When a regulator's knob is turned, a screw moves down 5 mm and this piece passes its push, up to 640 N, to the coil spring that sets the pressure; the spring must stay centred and the knob easy to turn. Taking the spring's upper end with the knob backed off as zero, the screw's tip, a flat 3.5 mm across on a 5 mm point, stands at 0.5 mm, and the 12 mm collar behind it at 1.8 mm. The spring is 23 mm outside and 15 mm inside, everything slides in a 24.5 mm bore, the room is dry, vented and free of process gas at -40 to 70 °C, and the maker builds 3,000 regulators a year with one in each.

This is a small loaded disc in dry air, so mild steel will do, turned from bar and zinc plated.

The flange is 24.3 mm across. It covers the whole spring end and slides in the 24.5 mm bore. A 14.6 mm spigot, 3 mm tall, enters the spring with 0.2 mm of play all round and keeps it central.

The screw's tip sits in a dimple 5.5 mm wide and 1 mm deep. The flange is 1.5 mm thick, so its top stays 0.3 mm below the screw's collar and only the tip rubs. At a friction of 0.15 that costs 0.15 x 640 N x 1.2 mm = 0.12 N·m. Rubbing on the 12 mm collar would cost over three times as much.

Under the dimple, flange and spigot together leave 3.5 mm of steel. The flange bends most beside the spigot: 640 N x 2.2 mm over 46 mm of edge gives about 82 MPa, well below the steel's 235 MPa.

The model, in build123d:

```python
"""Spring button, drawn upside down: z = 0 is the spring's upper end, and +Z points down into the spring."""

from build123d import *

SPIGOT_D, SPIGOT_H = 14.6, 3
SPIGOT = [(SPIGOT_D, 0), (SPIGOT_D, SPIGOT_H - 0.5), (SPIGOT_D - 1, SPIGOT_H)]
BUTTON_D, BUTTON_H, DIMPLE_D, DIMPLE_H = 24.3, 1.5, 5.5, 1
BUTTON = [(BUTTON_D - 1, -BUTTON_H), (BUTTON_D, 0.5 - BUTTON_H), (BUTTON_D, 0), *SPIGOT]
UPWARD = (Align.CENTER, Align.CENTER, Align.MIN)
CUT = Mode.SUBTRACT


def rod(d, z0, z1, mode=Mode.ADD):
    """A cylinder about Z, from z0 up to z1."""
    with Locations((0, 0, z0)):
        Cylinder(d / 2, z1 - z0, align=UPWARD, mode=mode)


def half(section):
    """The half face between a section and the Z axis."""
    points = [(0, section[0][1]), *section, (0, section[-1][1])]
    return Face(Wire.make_polygon([(d / 2, 0, z) for d, z in points]))


with BuildPart() as button:
    revolve(half(BUTTON), Axis.Z)
    rod(DIMPLE_D, -BUTTON_H, DIMPLE_H - BUTTON_H, CUT)

result = button.part
```
